The hydraulic oil of a demolition robot is topped up through a 100 × 92 mm opening in its flat, 2 mm steel engine hood, and this lid keeps rain and grit off the filler cap, whose top lies 34 mm below the hood's outer face. Two M6 threads sit in the hood on the opening's long centre line, 64 mm either side of its middle; the hood is flat and free for 90 mm lengthwise and 59 mm crosswise from there, with a silencer 25 mm above one edge. The silencer's bare tailpipe, 48 mm thick, crosses 76 mm above the hood, right over one of the threads. A gloved operator must open it without tools in the rain, and the yearly need is 60.

Since the cap sits below the hood, the lid can be flat: 1.9 mm DC01, laser cut and powder coated, with no bends.

It measures 156 × 112 mm. That overlaps the opening by 28 mm at each end, where the screws are, and by 10 mm along the sides, and it stays 3 mm inside the free width. Its corners have a 14 mm radius, so that they don't catch gloves.

Two 7.5 mm holes, 128 mm apart, take knurled M6 thumb screws and leave 1.5 mm of play for finding the threads. Being thin, the lid lifts a little and slides out from under the silencer.

One thumb screw sits under the tailpipe, with only 69 mm between its head and the pipe, which after work can burn a gloved hand and light spilt oil. So the lid carries a label between the screws, where it is seen before a hand reaches for them: the hot-surface sign of ISO 7010, W017, 50 mm high, and beside it the words "Engine off, exhaust cold". The label measures 95 × 50 mm, and the 24 mm heads of the screws leave 104 mm between them. It is printed polyester that withstands oil and 150 °C, stuck on over the powder coat. It only warns, as the pipe stays bare: the oil may be topped up only with the engine stopped and the exhaust cold.

There is no seal. Driven rain can creep under the edge, but the filler cap closes the tank itself, so I accept that.

The part in CadQuery (millimetres):

```python
"""Filler lid. Over the oil tank's cap"""

import cadquery as cq

T2 = 1.9
LIDS = {"Service lid": ((-680, 205), (320, 130), 90), "Filler lid": ((-785, -305), (156, 112), 0)}  # centre, size and angle on the engine hood

name = "Filler lid"

size = LIDS[name][1]
part = (
    cq.Workplane("XY")
    .box(*size, T2, centered=(True, True, False))
    .edges("|Z")
    .fillet(14)
    .faces(">Z")
    .workplane(origin=(0, 0, T2))
    .polarArray((size[0] - 28) / 2, 0, 360, 2)
    .hole(7.5)
)

# The hot-surface label, 95 x 50, is stuck on the upper face, midway between the screws
result = part
```
